- Closes the controller box on the forearm of a bench-top robotic hand; comes off for service. 20 a year, indoors.
- Datum: middle of the box's width, y outward from its back face, z up along it.
- The box is 51 wide, from z −80 to 23, with 1.5 mm walls and its open rim at y 29.5. Outer corners have a 2.5 mm radius.
- It offers three M2.5 threads: one in the rim at x −8, z 18, and one in each side at y 13, z −51.
- A cable bundle is laid into the left wall through a slot, z 9.4 to 14.2, that runs from the rim to a 7.5 mm hole at y 7.6, z 8.2. The lid must shut the slot and leave the hole free.
- Keep clear of a switch on the right side (z 6 to 22) and a cable grommet on the left (z −3 to 9).
- Load: handling only.

The lid has to close the rim, reach two threads in the box's sides and fill a cable slot. I print it in resin, on end, so neither face carries supports. With the lower end down, the finger and the skirts stand out level, by 17.6 and 21 mm, and do need supports under their lower edges; the marks have to come off the finger, or it binds in its slot.

The plate is 2 mm thick and follows the box's 51 by 103 mm outline. A skirt 1.4 mm thick runs down each side to y 8.5 and carries the side screws' holes. It starts below z −24, which leaves the switch and the grommet free. Skirts 51 mm apart on a 51 mm box would have no play, and a print that is 0.1 mm out could keep the lid off the rim. So each skirt's inner face lies 0.1 mm back below the rim, where the skirt goes from 1.5 to 1.4 mm. That leaves 51.2 mm between them; the side screws draw the play in.

Two small lips, 1.5 mm high, drop inside the box's end walls with 0.15 mm of play and locate the lid before the screws go in. A finger 4.5 mm wide fills the 4.8 mm slot and stops just short of the cable hole, so it closes the way out without pinching the wires. All three screw holes are 2.9 mm for M2.5.

The model, in CadQuery:

```python
"""Box lid. The brief's datum lies at y 22.5 here and is turned 3 degrees about x, as the box leans; BOX holds that place."""

import cadquery as cq

FIT = 0.15
SNUG = 0.1  # a side, under a screw that draws a thin wall in
HARNESS_SLOT = 4.8
BOX_Y = 22.5
BOX_LEAN = 3
BOX_W = 51
BOX_D = 29.5
BOX_Z = (-80, 23)
BOX_WALL = 1.5
LID_T = 2
SKIRT_T, SKIRT_Y, SKIRT_Z, LID_SCREW, LID_TOP_SCREW = 1.5, 8.5, (-24, -39), (13, -51), (-8, 18)
HARNESS_ENTRY = (7.6, 8.2)
ENTRY_D = 7.5
ENTRY_SLOT_Z = 9.4
SCREW_HOLE = 2.5 + 0.4

BOX = cq.Location((0, BOX_Y, 0), (BOX_LEAN, 0, 0))


def slab(x, y, z):
    return (
        cq.Workplane("XY")
        .box(abs(x[1] - x[0]), abs(y[1] - y[0]), abs(z[1] - z[0]))
        .translate((sum(x) / 2, sum(y) / 2, sum(z) / 2))
    )


half, low, top = BOX_W / 2, *BOX_Z
back = BOX_D + LID_T

lid = (
    cq.Workplane("XZ", origin=(0, BOX_D, (low + top) / 2))
    .rect(BOX_W, top - low)
    .extrude(-LID_T)
    .edges("|Y")
    .fillet(2.5)
)

for side in (-1, 1):  # a skirt over the lower half of each side
    skirt = (
        cq.Workplane("YZ", origin=(side * half, 0, 0))
        .moveTo(SKIRT_Y, SKIRT_Z[1])
        .lineTo(SKIRT_Y, low + 2.5)
        .lineTo(back, low + 2.5)
        .lineTo(back, SKIRT_Z[0])
        .spline([(SKIRT_Y, SKIRT_Z[1])], tangents=[(-1, -0.3), (-0.15, -1)], includeCurrent=True)
        .close()
        .extrude(side * SKIRT_T)
    )
    play = slab((side * half, side * (half + SNUG)), (SKIRT_Y - 1, BOX_D), (low, SKIRT_Z[0]))
    lid = lid.union(skirt.cut(play))  # play on the box's side, below the rim

# pilots in the ends of the box
pilots = (
    cq.Workplane("XZ", origin=(0, BOX_D, 0))
    .pushPoints([(10, top - BOX_WALL - FIT - 0.8), (0, low + BOX_WALL + FIT + 0.8)])
    .rect(20, 1.6)
    .extrude(1.5)
)
lid = lid.union(pilots)

# shuts the harness's slot
lid = lid.union(
    slab(
        (-half, BOX_WALL - half + 0.6),
        (HARNESS_ENTRY[0] + ENTRY_D / 2 + 0.5, BOX_D),
        (ENTRY_SLOT_Z + FIT, ENTRY_SLOT_Z + HARNESS_SLOT - FIT),
    )
)

skirt_screws = cq.Workplane("YZ").moveTo(*LID_SCREW).circle(SCREW_HOLE / 2).extrude(half + SKIRT_T + 1, both=True)
top_screw = cq.Workplane("XZ").moveTo(*LID_TOP_SCREW).circle(SCREW_HOLE / 2).extrude(-(back + 1))
lid = lid.cut(skirt_screws).cut(top_screw)

result = cq.Workplane(obj=lid.val().moved(BOX))
```
